Each return pulley of a belt-driven sweep turns on a fixed axle that stands out from an aluminium mount.

Heights are from the mount's face.

- The mount has an M10 thread, at least 15 mm deep.
- The pulley is 31 mm wide and starts 4.5 mm from the mount.
- It holds a 6900 ball bearing in each end: 10 mm bore, 6 mm wide. The inner ring is 13.8 mm outside; the outer ring starts at 14.3 mm. A spacer fills the gap between the inner rings.
- A 3 mm cap with a 5.5 mm hole must clamp both inner rings from the free end.
- Belt pull: up to 1,800 N at the pulley's middle, when the sweep is driven against its end stop.
- It must be tightened with an ordinary spanner before the pulley goes on.
- Outdoors. 90 a year.

The axle is a short cantilever. At the root of the bearing seat the moment is 1,800 × 15.5 = 27.9 N·m, which gives 284 MPa in 10 mm. Ordinary free-cutting stainless would yield there; quenched and tempered 42CrMo4 does not.

I turn it from 18 mm hexagon bar. A 3.5 mm slice of the hexagon stays as flange and spanner grip, 1 mm clear of the pulley. A 12.6 mm shoulder rises the last millimetre and touches only the bearing's inner ring.

The seat is 9.98 mm, a sliding fit for both bearings. Bare 42CrMo4 would rust outdoors, so the axle is zinc-plated, 5 µm thick; the seat then measures 9.99 mm and still slides. It ends 0.5 mm below the pulley's outer face, so the cap bears on the inner rings and not on the axle. An M5 thread in the end draws the cap down.

The M10 end is 14 mm long and stays inside the 15 mm mount. Its thread relief leaves a 7.7 mm neck under the flange, where the moment is 1,800 × 20 = 36 N·m. Alone, the neck would see 803 MPa, above the steel's yield point of 750 MPa, so the flange must stay pressed to the mount. On a ring 18 mm outside and 10 mm inside, that takes 36,000 × 8 × 18 / (18² + 10²) = 12.2 kN. The axle must be tightened to 40 N·m, which gives about 20 kN.

The model, in build123d:

```python
"""Idler axle. Off the hexagon bar, quenched and tempered as sold; origin under its flange."""

from build123d import *

PULLEY_W = 31
COLLAR_H = 4.5
AXLE_D, AXLE_FLATS, AXLE_SHOULDER, AXLE_THREAD_L, AXLE_RELIEF = 9.98, 18, 12.6, 14, (7.7, 2.5)  # a sliding seat for two 6900 bearings; the shoulder meets only their inner rings
PX = (1, 0, 0)
PY = (0, 1, 0)
UP = (0, 0, 1)
DOWN = (0, 0, -1)
PITCH = {3: 0.5, 4: 0.7, 5: 0.8, 6: 1, 8: 1.25, 10: 1.5, 12: 1.75, 16: 2, 20: 2.5}
CORE = {3: 2.5, 4: 3.3, 5: 4.2, 6: 5, 8: 6.8, 10: 8.5, 12: 10.2}
CUT = Mode.SUBTRACT


def at(x=0, y=0, z=0, up=UP, along=None):
    """A place, with the piece's z axis along up."""
    return Location(Plane((x, y, z), x_dir=along or (PY if abs(up[0]) == 1 else PX), z_dir=up))


def blind_threads(size, depth, along, *starts):
    """Tapped to depth, drilled three pitches further, with the drill's point."""
    core, drilled = CORE[size], depth + 3 * PITCH[size]
    with BuildSketch(Plane.XZ) as half:
        Polygon((0, 0), (size / 2, 0), (size / 2, depth), (core / 2, depth), (core / 2, drilled), (0, drilled + 0.3 * core), align=None)
    with Locations(*(at(*p, along) for p in starts)):
        add(Solid.revolve(half.sketch.face(), 360, Axis.Z), mode=CUT)


def turned(*profile):
    """Half section (r, z) for a revolve about z."""
    with BuildSketch(Plane.XZ) as half:
        Polygon(*profile, align=None)
    return half.sketch


def hexagon(flats, height, z=0):
    with BuildSketch(Plane.XY.offset(z)) as head:
        RegularPolygon(flats / 2, 6, major_radius=False)
    return Solid.extrude(head.sketch.face(), (0, 0, height))


r, neck, relief, top = AXLE_D / 2, AXLE_RELIEF[0] / 2, AXLE_RELIEF[1], COLLAR_H + PULLEY_W - 0.5
with BuildPart() as axle:
    add(hexagon(AXLE_FLATS, COLLAR_H - 1))
    revolve(turned((0, -AXLE_THREAD_L), (4, -AXLE_THREAD_L), (5, 1 - AXLE_THREAD_L), (5, -relief), (neck, -relief), (neck, 0), (AXLE_SHOULDER / 2, 0), (AXLE_SHOULDER / 2, COLLAR_H),
                   (r, COLLAR_H), (r, top - 0.5), (r - 0.5, top), (0, top)), Axis.Z)
    blind_threads(5, 11, DOWN, (0, 0, top))

result = axle.part
```
